Design the column that carries landing gear or hanging payload from a drone's inner frame through its thin plastic floor. Take the floor's outside as zero: the floor is 2 mm thick with an 8.8 mm hole, and the underside of a 2 mm frame plate lies 62 mm above. An M4 x 10 screw enters from the top through the plate, and another M4 screw enters up to 10 mm from below, clamping a metal fitting against the column: a 12 mm spacer for the payload, or for the landing gear an 8 mm bush, flush in a plastic pad that lies against the floor. The floor must carry none of that clamping force, and rain must not get in. In a hard landing a column sees up to about 300 N of pull from payload and batteries, or about 160 N of push from the landing gear. Yearly need: 720.

If the fitting below pressed on the plastic, the joint would creep loose. The post therefore passes through the floor and ends flush with its outside, so that screw, fitting and post clamp metal on metal.

It is turned from 12 mm bar in 6061-T6 to 8 mm in diameter, and is 62 mm long. That leaves 2 mm of wall round an M4 thread, and 300 N over the threaded section is about 8 MPa. Both ends are tapped 12 mm deep, enough for the 10 mm that the lower screw enters.

A 12 mm collar, 1.5 mm thick, starts 2.5 mm above the post's end, which is 0.5 mm clear of the floor's inside. It overlaps the hole by 1.6 mm all round, which gives a bed for sealant, and the 0.4 mm gap in the hole fills too.

A collar that starts 2 mm above the end leaves room for the floor and none for the sealant. With a bed of 0.2 mm, or a floor 0.2 mm too thick, the post's end then lies 0.2 mm inside the hole, and the screw squeezes the plastic between fitting and collar. The 0.5 mm under the collar takes up both the sealant and the floor's tolerance.

The part in CadQuery (millimetres):

```python
"""Post. Its foot stands in sealant on the hull's floor, and its end is flush with the floor's outside."""

import cadquery as cq

ARM_Z = 475
DECK_H = 86
SHELL_WALL = 2
POST_FOOT = (12, 1.5)
POST_BED = 0.5  # under the foot, for the sealant and the floor's tolerance
CRADLE_H = 22
LOWER_PLATE_T = 2
POST_D = 8
PITCH = {2.5: 0.45, 3: 0.5, 4: 0.7, 5: 0.8}
FLOOR_Z = ARM_Z - DECK_H
LOWER_PLATE_Z = ARM_Z - CRADLE_H - LOWER_PLATE_T
POST_L = LOWER_PLATE_Z - FLOOR_Z


def tapped(d, depth):
    """A blind tapped hole below the origin: the thread, and three pitches of tap drill with its point."""
    core = d - PITCH[d]
    drill = depth + 3 * PITCH[d]
    return (
        cq.Workplane("XZ")
        .polyline([
            (0, 0),
            (d / 2, 0),
            (d / 2, -depth),
            (core / 2, -depth),
            (core / 2, -drill),
            (0, -drill - 0.3 * core),
        ])
        .close()
        .revolve(360, (0, 0, 0), (0, 1, 0))
    )


POST_THREAD = 12

foot = (
    cq.Workplane("XY", origin=(0, 0, SHELL_WALL + POST_BED))
    .circle(POST_FOOT[0] / 2)
    .extrude(POST_FOOT[1])
)
thread = tapped(4, POST_THREAD)

result = (
    cq.Workplane("XY")
    .circle(POST_D / 2)
    .extrude(POST_L)
    .edges("%CIRCLE")
    .chamfer(0.4)
    .union(foot)
    .cut(thread.translate((0, 0, POST_L)))
    .cut(thread.rotate((0, 0, 0), (1, 0, 0), 180))
)
```
